A robot's ankle pitches by 35 degrees and rolls by 20 degrees each way about two axes that cross at one point, and this piece joins them. From that point, the shin's two bushes lie on the x axis and the foot's two on the y axis; their flanges, 18 mm across, face inward at 18.1 mm. The pivots are bought shoulder screws, 10 mm in diameter with 13 mm of M8 thread, whose shoulders seat on this piece. Standing on the toes of one foot puts 4.3 kN through it, half on each pivot of a pair. A hundred a year are wanted, for dry indoor use.

Four pivots have to stand square to each other in a small space, so everything is cut from one steel block. It measures 36 mm across both pairs of faces, which leaves 0.1 mm to each bush flange, and is 20 mm high. Each face is 20 mm wide, so the 18 mm flange finds full support.

Two holes tapped M8 run right through and cross in the middle. The screws' tips stop 5 mm from the centre and their threads are 4 mm in radius, so neighbouring screws miss each other by a millimetre.

With 2.15 kN on a pivot 23 mm out, the middle section bends under 49 N m, about 22 MPa. Aluminium would bear that; I choose 42CrMo4 for the threads, which hold pivots that are pushed sideways. The cut corners save about 20 g. Blackening leaves the seating faces true to size.

CAD program (CadQuery, mm):

```python
"""Ankle cross."""

import cadquery as cq

CROSS = 18

cross = (
    cq.Workplane("XY")
    .box(2 * CROSS, 2 * CROSS, 20)
    .edges("|Z")
    .chamfer(CROSS - 10)
    .cut(cq.Workplane("YZ").circle(8 / 2).extrude(CROSS, both=True))
    .cut(cq.Workplane("XZ").circle(8 / 2).extrude(CROSS, both=True))
)

result = cross
```
